A mopping robot pulls its wet cloth with two small wheels, and they need tyres that grip damp tile, vinyl and laminate without marking them.

The tyre goes on an acetal hub. The hub's rim is 18 mm wide, 21 mm across in the middle and 20.8 mm at the edges. A bead 2 mm wide and 22.5 mm across runs round the middle. No glue, please; the tyre must neither creep round nor walk off when the wheel is dragged sideways.

From the wheel's centre it is 13 mm to the floor and 14.5 mm to the turret's roof above. The turret, wheels and all, is sprung and can rise or sink 2 mm in the body. Each tyre carries 2.45 N and must pull up to 0.67 N; a hand leaning on the robot makes it 50 N for a moment. Two per robot, so 200,000 a year.

Pulling 0.67 N under 2.45 N takes a friction of 0.27. Natural rubber should give that on a damp floor, though a smooth tread on a film of water has to be tried. The ordinary black compound won't do: its carbon black rubs off on the floor, and the usual amine antioxidants stain vinyl. Order a non-marking one, filled with silica and made with a non-staining antioxidant.

The tyre is a plain ring, 26 mm across and 18 mm wide, to suit the floor distance and the rim. Stretched on, it grows by about 0.3 mm in radius, which still leaves 1.2 mm to the turret's roof. The axle then rides 0.3 mm higher above the floor, well within the sprung turret's 2 mm. Its bore is 20.2 mm, so it sits on the rim stretched by 3 to 4% and grips without glue. A groove in the bore, 22 mm across and 2.2 mm wide, drops over the hub's bead and stops the tyre from walking off sideways.

The wall is 2.9 mm thick, and 2 mm remains over the groove. Chamfers of 1.5 mm leave a tread 15 mm wide.

It is pressed and cured round a core. The groove is an undercut of 0.9 mm on each side, but rubber stretches enough to be stripped off the core, so the tool needs no moving parts there.

CAD program (CadQuery, mm):

```python
"""Tyre."""

import cadquery as cq

WHEEL_D = 26
WHEEL_W = 18
TYRE_T = 2.5
TYRE_CHAMFER = 1.5
TYRE_STRETCH = 0.8

bore_d = WHEEL_D - 2 * TYRE_T - TYRE_STRETCH
tyre = (
    cq.Workplane("XY")
    .circle(WHEEL_D / 2)
    .extrude(WHEEL_W / 2, both=True)
    .edges("%CIRCLE")
    .chamfer(TYRE_CHAMFER)
)
bore = cq.Workplane("XY").circle(bore_d / 2).extrude(WHEEL_W / 2, both=True)
groove = cq.Workplane("XY").circle((bore_d + 1.8) / 2).extrude(1.1, both=True)

result = tyre.cut(bore).cut(groove)
```
